Pipefitters pull this wrench with up to 900 N in cold and wet, and its bare iron tail needs a covering that can't slide off or turn. The tail is an I-beam with a rounded end. Measured from that end, it is 54 mm deep and 20 mm thick at 28 mm, narrows to 43 by 23 mm at 167 mm, and is 46 by 26 mm at 250 mm. Each side has a recess down to a 5 mm web, with 20° walls, and an oblong eye of 34 × 15 mm runs through the web from 29 to 63 mm. The eye must still take a hook afterwards. It should give room for two gloved hands. Make 10,000 a year; the shop has no dip tank.

With no dip tank, I mould soft PVC straight over the iron, with the handle as the insert. The wall is nominally 2.5 mm and follows the beam, recesses included. That keeps the thickness even and makes the hand size about 48 × 28 mm at the waist.

The vinyl runs through the eye and joins both sides. This is what holds it against a pull along the handle; the I-section stops it turning. The lined eye is still 28.5 × 9.5 mm, enough for a hook. The skin covers the last 250 mm of iron, room for two gloved hands, and closes round the tail's end. Its front edge has a 1.2 mm chamfer, which eases the step for a glove.

CAD program (CadQuery, mm):

```python
"""Grip. X runs along the handle toward the tail, whose iron ends at X = 362.5; the beam's middle is at Y = -64.5, Z = 0."""

import math

import cadquery as cq

HEAD_T, CAST_DRAFT, HANDLE_EDGE = 36, 3, 4
BEAM_Y, TAIL_X, TAIL_R, WAIST_X, WAIST_R, BEAM_SWEEP = -64.5, 334, 27, 195, 19.5, 1500
CAST_GAP, CAST_FLOOR = 14.4, -28
LUGS = [(62, -39, 60), (CAST_GAP, 5.5, 5.5), (CAST_GAP, CAST_FLOOR, 4)]
HOUSING = [(-CAST_GAP, CAST_FLOOR, 4), (-CAST_GAP, 15, 80), (-21, 37, 10), (-58, 51, 95), (-97, 41, 10), (-109, -23, 90), (-99.5, -97, 6)]
HANDLE_OUTLINE = [(TAIL_X, BEAM_Y + TAIL_R, 0), (WAIST_X, BEAM_Y + WAIST_R, BEAM_SWEEP), *LUGS, *HOUSING,
                  (WAIST_X, BEAM_Y - WAIST_R, BEAM_SWEEP), (TAIL_X, BEAM_Y - TAIL_R, 0)]
HANDLE_SIDE = [(-130, HEAD_T / 2, 0), (15, HEAD_T / 2, 600), (115, 12.5, 900), (390, 9.5, 0)]  # (x, z, radius)
WEB_T, RECESS_DRAFT, RECESS_EDGE, RECESS_TAIL_R, RECESS_WAIST_R = 5, 20, 2.5, 22.5, 15.5
RECESS_POINT = [(-39, -45, 25), (-70, -62, 10), (-48, -86, 16)]
RECESS_OUTLINE = [(TAIL_X, BEAM_Y + RECESS_TAIL_R, 0), (WAIST_X, BEAM_Y + RECESS_WAIST_R, BEAM_SWEEP), *RECESS_POINT,
                  (WAIST_X, BEAM_Y - RECESS_WAIST_R, BEAM_SWEEP), (TAIL_X, BEAM_Y - RECESS_TAIL_R, 0)]
EYE_FROM, EYE_TO, EYE_W, EYE_EDGE = 299, 333, 15, 1.5
GRIP_FROM, GRIP_WALL, COLLAR_EDGE = 111, 2.5, 1.2


def rounded(plane, corners):
    """Straight lines with rounded corners."""
    path = plane.moveTo(*corners[0][:2])
    for before, (x, y, radius), after in zip(corners, corners[1:], corners[2:]):
        corner = cq.Vector(x, y)
        back = (cq.Vector(*before[:2]) - corner).normalized()
        ahead = (cq.Vector(*after[:2]) - corner).normalized()
        half = back.getAngle(ahead) / 2
        reach = radius / math.tan(half)
        start, end = corner + back * reach, corner + ahead * reach
        middle = corner + (back + ahead).normalized() * (radius / math.sin(half) - radius)
        path = path.lineTo(start.x, start.y).threePointArc((middle.x, middle.y), (end.x, end.y))
    return path.lineTo(*corners[-1][:2])


def outline(corners, z, grow=0):
    """The outline inside its corners at height z, closed by a round tail."""
    shape = rounded(cq.Workplane("XY", origin=(0, 0, z)), corners)
    shape = shape.tangentArcPoint(corners[0][:2], relative=False).close()
    return shape.offset2D(grow) if grow else shape


def edges_facing(part, low, high):
    """The edges of all faces whose normal has its Z between low and high."""
    return [e for f in part.faces().vals() if low < f.normalAt().z < high for e in f.Edges()]


def handle_form(wall=0):
    """The I-beam and its solid head as cast, or their outside under a coat of that wall."""
    top, web = HEAD_T / 2 + 1 + wall, WEB_T / 2 + wall
    beam = outline(HANDLE_OUTLINE, 0, wall).extrude(top, taper=CAST_DRAFT)

    # it thins toward the tail
    side = (
        rounded(cq.Workplane("XZ", origin=(0, TAIL_X, 0)), [(x, z + wall, r) for x, z, r in HANDLE_SIDE])
        .lineTo(HANDLE_SIDE[-1][0], HEAD_T)
        .lineTo(HANDLE_SIDE[0][0], HEAD_T)
        .close()
        .extrude(2 * TAIL_X)
    )
    beam = beam.cut(side)
    flank = edges_facing(beam, 0.9, 1.1)
    flank = [e for e in flank if sum(e.isSame(other) for other in flank) == 1]
    beam = beam.newObject(flank).fillet(HANDLE_EDGE + wall)

    recess = (
        outline(RECESS_OUTLINE, top, -0.7 * wall)
        .extrude(web - top, taper=RECESS_DRAFT)
        .faces("<Z").edges().fillet(RECESS_EDGE)
    )
    beam = beam.cut(recess)
    # the rim lies between the top and the drafted walls of the recess
    slopes = edges_facing(beam, 0.3, 0.4)
    rim = [e for e in edges_facing(beam, 0.9, 1.1) if any(e.isSame(other) for other in slopes)]
    beam = beam.newObject(rim).fillet(RECESS_EDGE + wall / 2)

    eye = (
        cq.Workplane("XY", origin=((EYE_FROM + EYE_TO) / 2, BEAM_Y, web))
        .slot2D(EYE_TO - EYE_FROM - 2 * wall, EYE_W - 2 * wall)
        .extrude(-web, taper=CAST_DRAFT)
    )
    eye_rim = cq.selectors.BoxSelector(
        (EYE_FROM - 1, BEAM_Y - EYE_W / 2 - 1, web - 0.1),
        (EYE_TO + 1, BEAM_Y + EYE_W / 2 + 1, web + 0.1),
    )
    beam = beam.cut(eye).edges(eye_rim).fillet(EYE_EDGE + wall)
    return beam.mirror("XY", union=True)


def grip_form():
    beyond = cq.Workplane("YZ", origin=(GRIP_FROM, 0, 0)).rect(2 * TAIL_X, 2 * TAIL_X).extrude(TAIL_X)
    return handle_form(GRIP_WALL).intersect(beyond).faces("<X").edges().chamfer(COLLAR_EDGE)


grip = grip_form().cut(handle_form())

result = grip
```
